This right-hand wall of a mains-powered bench instrument, 800 a year, must be light, earthed through the 4 mm steel base, free of edges that cut a hand, and fit for ethanol wipes. In mm out from the middle, up from the base's underside and back from the bezel's seat, its outer face is 96.5 out; the base has M4 threads 85.5 out at 23.5, 89.5, 159.5 and 207.5 back, the outer two shared with feet whose 4 mm pegs enter at 34.5 and 196.5; bezel screws (M4) arrive 88 out, 27 and 98 up; cover ribs stand 88.5 to 95.5 out, 201.5 up; and an angle for the rear panel lies against the inside, its rear face 229.5 back. The bezel's edge, a 2.5 lap over the wall's outside, slopes from 2.5 back at 170 up to 37.5 back at 202 up, and below the base project an 18 mm washer (81 out, 61.5 back) and a screw end (84 out, 133.5 back).

A large wall that must be light and earthed suits thin steel: at 1 mm, a face of about 230 x 200 mm weighs some 0.36 kg. It is laser cut from DC01, bent with one inside radius of 1 mm, and powder coated against wiping. The coat insulates, so it is masked on the underside round the holes for the middle two base screws. Toothed washers under their heads bite into the bare steel there, and the screws carry the earth to the base.

Such a thin sheet is limp, so its edges are folded in, and three of the folds also join a neighbour:

- The bottom flange, 22 mm wide, goes under the base and takes its screws and the feet. Two slots, open at its inner edge, clear the washer and the screw end.
- The front flange takes the bezel. In 1 mm of steel an M4 screw would find less than two threads, so the holes are 5.4 mm, for clinch nuts.
- The top flange carries the cover's ribs.
- The rear return is 10 mm wide and ends in a lip that turns forward to 0.3 mm from the angle. Its cut edge then faces away from the hand.

The upper front corner is cut away to follow the bezel's sloping edge.

The model, in CadQuery:

```python
"""Right side. The base's underside is at z = 9 and the bezel's seat at y = -109.5; y runs to the back."""

import math
import cadquery as cq

FLOOR = 8
REAR = 125
SLOPE = 42.5
SEAM_Y, SEAM_R, COVER_Y, COVER_Z, LAP = -107, 35, -72, 211, 2.5
DOOR_Y = -121
BEZEL_SCREWS = [(s * 88, z) for s in (-1, 1) for z in (36, 107)]
SIDE_X = 96.5
THIN = 1
RETURN_W = 10
PANEL_Y = 120
FOOT_PEG = 11
FOOT_X = 85.5
FOOT_Y = (-86, 98)
BASE_T = 4
BASE_Y = (-106, REAR)
DECK = FLOOR + THIN + BASE_T
SIDE_SCREWS = [(s * FOOT_X, y) for s in (-1, 1) for y in (-20, 50)]
STROKE, PRESS_Y = 150, -48
BAFFLE_Y = DOOR_Y + STROKE
COLUMN_X = 81
BULKHEAD_Y = BAFFLE_Y + 7
BULKHEAD_FEET = [(s * 84, BULKHEAD_Y - 12) for s in (-1, 1)]
CLEAR = {3: 3.4, 4: 4.5, 5: 5.5, 6: 6.6}
CLINCH_HOLE = {3: 4.2, 4: 5.4}
SIN, COS = math.sin(math.radians(SLOPE)), math.cos(math.radians(SLOPE))


def across(y):
    """The upright plane at y: a sketch on it is in x and z, and its normal points to the front."""
    return cq.Workplane("XZ", origin=(0, y, 0))


def level(z):
    """The level plane at z."""
    return cq.Workplane("XY", origin=(0, 0, z))


def folded(plane, points, thickness, length):
    """Sheet along a centre line, bent to an inside radius of one thickness."""
    path = [cq.Vector(*p) for p in points]
    radius = 1.5 * thickness
    sheet = plane.moveTo(*points[0])
    for line in (path, path[::-1]):  # up one face of the sheet and back down the other
        legs = [(b - a).normalized() for a, b in zip(line, line[1:])]
        sides = [cq.Vector(-leg.y, leg.x) * (thickness / 2) for leg in legs]
        start, end = line[0] + sides[0], line[-1] + sides[-1]
        sheet = sheet.lineTo(start.x, start.y)
        for i, corner in enumerate(line[1:-1]):
            enter = corner - legs[i] * radius + sides[i]
            leave = corner + legs[i + 1] * radius + sides[i + 1]
            sheet = sheet.lineTo(enter.x, enter.y).tangentArcPoint(leave, relative=False)
        sheet = sheet.lineTo(end.x, end.y)
    return sheet.close().extrude(length)


def behind_seam(lap=0):
    """A sheet of all that lies behind the bezel's rear edge, or so much further forward."""
    knee = COVER_Z - (COVER_Y - SEAM_Y) * SIN / COS
    return (
        cq.Workplane("YZ", origin=(SIDE_X - THIN, 0, 0))
        .polyline([(SEAM_Y - lap, -40), (200, -40), (200, 300), (COVER_Y - lap, 300), (COVER_Y - lap, COVER_Z), (SEAM_Y - lap, knee)])
        .close()
        .extrude(THIN)
        .edges(cq.selectors.NearestToPointSelector((SIDE_X - THIN / 2, SEAM_Y - lap, knee)))
        .fillet(SEAM_R)
    )


def foot_holes(side):
    return [(side * FOOT_X, y) for y in FOOT_Y], [(side * FOOT_X, y - math.copysign(FOOT_PEG, y)) for y in FOOT_Y]


x, front, low, high = SIDE_X - THIN / 2, SEAM_Y - LAP + THIN / 2, FLOOR + THIN / 2, COVER_Z - THIN
back, bend = REAR - THIN / 2, 1.5 * THIN
screws, pegs = foot_holes(1)

panel = cq.Workplane("XY", origin=(SIDE_X - THIN, front + bend, low + bend)).box(
    THIN, back - front - 2 * bend, high - low - 2 * bend, centered=False
)
side = panel.intersect(behind_seam(LAP - 0.3))

# flanges
side = side.union(folded(across(back - bend), [(x, low + 5), (x, low), (FOOT_X - 11, low)], THIN, back - bend - BASE_Y[0]))
side = side.union(folded(across(back - 7), [(x, high - 5), (x, high), (x - 10, high)], THIN, back - 7 - COVER_Y))
side = side.union(folded(level(DECK + 0.5), [(x, front + 5), (x, front), (x - 15.5, front)], THIN, 147))
lip = SIDE_X - RETURN_W + THIN / 2  # the return's cut edge is turned in toward the rear panel's angle, away from the hand
side = side.union(
    folded(level(DECK + 0.3), [(x, back - 5), (x, back), (lip, back), (lip, PANEL_Y + 0.3)], THIN, high - bend - DECK - 0.3)
)

side = side.cut(level(FLOOR).pushPoints(screws + pegs + SIDE_SCREWS[2:]).circle(CLEAR[4] / 2).extrude(THIN))
side = side.cut(level(FLOOR).center(COLUMN_X - 10, PRESS_Y).slot2D(20 + 19, 19).extrude(THIN))
side = side.cut(level(FLOOR).center(BULKHEAD_FEET[1][0] - 10, BULKHEAD_FEET[1][1]).slot2D(20 + 6, 6).extrude(THIN))
side = side.cut(across(front).pushPoints(BEZEL_SCREWS[2:]).circle(CLINCH_HOLE[4] / 2).extrude(THIN, both=True))

result = side
```
